When a drone's arms are folded for transport, each must be held so that it doesn't swing out. A clip on the next arm's joint does this. 18,000 a year.

Datum: the clip's pivot, a vertical M5 bolt, at half its height.
- Two lugs hold the bolt, 41.06 mm apart. A rubber washer, 1 mm thick and 10 mm across, lies inside each and is to be squeezed slightly for friction.
- The folded arm is a level carbon tube, 30 mm across. Its axis passes 59.4 mm from the pivot, at the datum's height, square to the clip.
- The tube snaps in and out by hand.
- It must stay in when the motor is pulled sideways with 10 N, which is 14 N at the clip.
- In flight the clip lies back, 142° from its working position, beside a joint whose screw heads come within 11.7 mm of the clip's middle plane.
- Sun, grit and pesticide.

The jaws have to spring thousands of times and stay stiff when damp, so I choose black, UV-stabilised acetal copolymer. The C-shaped jaw has a 30 mm bore and a 26 mm mouth, so each side opens by 2 mm as the tube passes. In unfilled PA6, jaws 2.7 mm thick and 11 mm wide need about 25 N while the nylon is dry, at 3 GPa. Outdoors it takes up moisture and falls to about 1 GPa, which leaves 25 / 3 = 8 N against the 14 N asked: the clip would let the arm go. Acetal keeps about 2.7 GPa when damp, but little more than half its stiffness at 60 °C in the sun, where jaws of 2.7 mm would hold only some 12 N. So they are 3.3 mm thick. Stiffness grows with the cube of the thickness, which gives 25 × 2.7 / 3 × (3.3 / 2.7)³ = 41 N. Acetal is more slippery than nylon, and the jaws' arc is slightly longer, so I count on 30 to 40 N, and in the hot sun on at least 30 × 0.55 = 16.5 N, still over 14 N; first shots must confirm that. The jaws stretch by under 2% as they spring, which acetal bears repeatedly. Flared lips guide the tube in.

The pivot end is 39.4 mm tall, so each washer is squeezed by a sixth and the clip stays where it is put. Towards the jaws the body narrows. Its middle is a 3 mm web with ribs, which keeps it light and free of sink marks.

It is moulded lying flat. Two slides core the long pivot hole, which is then drilled to 5.1 mm. At 5.5 mm to either side of its middle plane, it clears the screw heads.

The model, in build123d:

```python
"""Arm clip, lying flat as it is moulded. The origin is the brief's datum; x runs from the pivot to the jaws, and y up the pivot."""

from math import cos, hypot, radians, sin, tan
from build123d import *

DRAFT = 1
FINE_DRAFT = 0.7
BORE_DRAFT = 0.55
PITCH = {3: 0.5, 4: 0.7, 5: 0.8, 8: 1.25}
ROTOR_R = 702
HINGE_R, HINGE_Y, FOLD_ANGLE = 325, 26, 112
CLIP_Y, CLIP_T, CLIP_W, CLIP_H, CLIP_WEB = -35, 9, 11, 19.7, 3  # thick at the pivot, wide at the jaws
CLIP_MOUTH, CLIP_JAW = 26, 18.3  # the mouth's width and the jaws' outer radius, for acetal; each jaw springs 2 as the tube passes
TUBE_D = 30


def slope(angle):
    return tan(radians(angle))


def polar(r, angle):
    return r * cos(radians(angle)), r * sin(radians(angle))


FOLDED_MOTOR = (Rot(0, 0, -60) * Pos(HINGE_R, HINGE_Y) * Rot(0, 0, FOLD_ANGLE) * Pos(ROTOR_R - HINGE_R, -HINGE_Y)).position
CLIP_REACH = round((FOLDED_MOTOR - Vector(HINGE_R, CLIP_Y)).dot(Vector(*polar(1, FOLD_ANGLE - 150))), 1)


def level(z):
    return Plane.XY.offset(z)


def outline(points, plane=Plane.XY):
    """A face through points (u, v) or (u, v, corner radius), looking along the plane's normal."""
    if sum(a[0] * b[1] - b[0] * a[1] for a, b in zip(points, [*points[1:], points[0]])) < 0:
        points = points[::-1]
    face = Face(Wire.make_polygon([p[:2] for p in points]))
    for u, v, radius in (p for p in points if len(p) == 3):
        face = face.fillet_2d(radius, [min(face.vertices(), key=lambda c: hypot(c.X - u, c.Y - v))])
    return plane.from_local_coords(face)


def disc(d, plane=Plane.XY, at=(0, 0)):
    return Face(Wire.make_circle(d / 2, plane.shift_origin(plane.from_local_coords(at))))


def hole(at, along, d, depth, **finish):
    """A drilled hole. With tap=, d is the thread's size."""
    return dict(at=Vector(at), along=Vector(along).normalized(), d=d, depth=depth, **finish)


def cut(*tools):
    add(list(tools), mode=Mode.SUBTRACT)


def drill(holes):
    def bit(h, d, depth):
        return Solid.make_cylinder(d / 2, depth + 1, Plane(h["at"] - h["along"], z_dir=h["along"]))
    if holes:
        cut(*(bit(h, h["d"], h.get("tap_depth", h["depth"])) for h in holes))
    if blind := [bit(h, h["d"] - PITCH[h["d"]], h["depth"]) for h in holes if "tap_depth" in h]:
        cut(*blind)


def pin(d, z0, z1, at=(0, 0), angle=FINE_DRAFT):
    """A drafted boss or core pin: d at z0, widening toward z1."""
    way = 1 if z1 > z0 else -1
    return Solid.make_cone(d / 2, d / 2 + abs(z1 - z0) * slope(angle), abs(z1 - z0), Plane((*at, z0), z_dir=(0, 0, way)))


CLIP_HOLE = [hole((0, CLIP_H, 0), (0, -1, 0), 5.1, 2 * CLIP_H + 2)]


def pivot_cores():
    return [Solid.make_cone(2.1, 2.1 + CLIP_H * slope(DRAFT), CLIP_H, Plane((0, 0, 0), z_dir=(0, side, 0))) for side in (1, -1)]


drilled = True

tip, r, half = CLIP_REACH + 15, CLIP_T / 2, CLIP_W / 2
with BuildPart() as clip:
    edge = [(9, CLIP_H, 8), (31, 11, 20), (CLIP_REACH - 13, 10, 0.5)]
    extrude(outline([(-r - 0.5, CLIP_H), *edge, *((x, -y, radius) for x, y, radius in reversed(edge)), (-r - 0.5, -CLIP_H)]), half, taper=DRAFT)
    add(Solid.make_cone(CLIP_JAW, CLIP_JAW - half * slope(BORE_DRAFT), half, Plane((CLIP_REACH, 0, 0))))
    lips = [(CLIP_REACH + 2, CLIP_JAW - 0.6), (CLIP_REACH + 9, CLIP_JAW - 1.1), (tip, CLIP_JAW + 0.9)]
    extrude(outline([*lips, *((x, -y) for x, y in reversed(lips))]), half, taper=BORE_DRAFT)
    mouth = [[(CLIP_REACH, w), (tip - 6.5, w), (tip + 1, w + 3.5), (tip + 9, w + 3.5), (tip + 9, -w - 3.5), (tip + 1, -w - 3.5), (tip - 6.5, -w), (CLIP_REACH, -w)] for w in (CLIP_MOUTH / 2, CLIP_MOUTH / 2 + half * slope(BORE_DRAFT))]
    cut(pin(TUBE_D, 0, half, (CLIP_REACH, 0), BORE_DRAFT))
    loft([outline(mouth[0]), outline(mouth[1], level(half))], ruled=True, mode=Mode.SUBTRACT)
    with BuildSketch(level(half)):
        inset = [(r + 1, CLIP_H - 2.5), (9, CLIP_H - 2.5), (31, 8.8), (CLIP_REACH - 13, 7.8)]
        add(outline([*inset, *((x, -y) for x, y in reversed(inset))]))
        add(disc(2 * CLIP_JAW - 0.4, at=(CLIP_REACH, 0)), mode=Mode.SUBTRACT)
        with Locations((23, 0)):
            with GridLocations(9, 0, 3, 1):
                Rectangle(1.6, 2 * CLIP_H, mode=Mode.SUBTRACT)
        with GridLocations(0, 6.6, 1, 2):
            Rectangle(2 * CLIP_REACH, 1.6, mode=Mode.SUBTRACT)
    extrude(amount=CLIP_WEB / 2 - half, taper=DRAFT, mode=Mode.SUBTRACT)
    with BuildSketch(Plane.XZ):
        add(outline([(-r - 1, 0), (0, 0), (0, r), (r + 3, r), (r + 10, half + 1), (-r - 1, half + 1)]))
        Circle(r, mode=Mode.SUBTRACT)
    extrude(amount=CLIP_H + 1, both=True, mode=Mode.SUBTRACT)
    mirror(about=Plane.XY)
    cut(*pivot_cores())
    if drilled:
        drill(CLIP_HOLE)

result = clip.part
```
